The shelf side of a scanning robot's tower is faced by two flat plates, 272 mm wide, with a slot between them that must be closed while one camera still sees out. Heights are from the floor: the slot runs from 252 to 290 mm, but steps down to 242 to 264 mm over its rear part, where a 16 mm lens sits 94 mm behind the tower's middle, 254 mm high, its tip 6 mm behind the plates' backs. Posts and screw bosses behind the plates end at 224 mm and start again at 311 mm, and the upper plate must come off by itself.

A flat strip behind both plates closes the slot whatever its steps, so it needs no matching outline. I cut it from 2 mm black polycarbonate, which hides the inside.

The strip is 264 mm wide and 66 mm high, from 232 to 298 mm. At the bottom it laps 20 mm behind the lower plate, and 10 mm under the step, which is the glued side. At the top it only stands behind the upper plate, by 8 mm or more, so that plate lifts away without it. Both edges stay clear of the posts and bosses.

The camera looks through a plain 22 mm hole. A clear window there would catch dust and mirror light into the lens. The hole is 6 mm wider than the lens and close in front of it, so it stays out of the picture even at a wide angle.

The corners are rounded to 3 mm.

The part in OpenSCAD (millimetres):

```openscad
// Tower band. Closes the slot between the tower's two faces; one camera looks through it.

$fn = 96;

WALL = 3;  // formed ABS
THIN_WALL = 2;  // bands, lenses and windows
SEAM = 1;  // gap between two covers
BOND = 0.1;  // glue line
BAND_Z = 250;
BAND_JOGGLE = 20;  // of the bent band round the robot's body, not of this flat strip
LENS_LAP = 8;  // overlap behind an opening's edge; not glued at this strip's top
TOWER_X = -280;
TOWER_W = 280;
FACE_T = 2;
FACE_SETBACK = 2;
FACE_X = TOWER_X + FACE_SETBACK + FACE_T;  // its inner side
FACE_W = TOWER_W - 2 * WALL - 2 * SEAM;
FACE_Z = 290;
CAMERA_Y = -94;
CAMERA_OPENING = 22;
CAMERA_Z = 254;
CORNER_R = 3;

low = BAND_Z - BAND_JOGGLE / 2 - LENS_LAP;

module strip_profile() {
    width = FACE_W - LENS_LAP;
    difference() {
        offset(r = CORNER_R)
            offset(delta = -CORNER_R)
                translate([-width / 2, low])
                    square([width, FACE_Z + LENS_LAP - low]);
        translate([CAMERA_Y, CAMERA_Z])
            circle(d = CAMERA_OPENING);
    }
}

translate([FACE_X + BOND, 0, 0])
    rotate([90, 0, 90])
        linear_extrude(height = THIN_WALL)
            strip_profile();
```
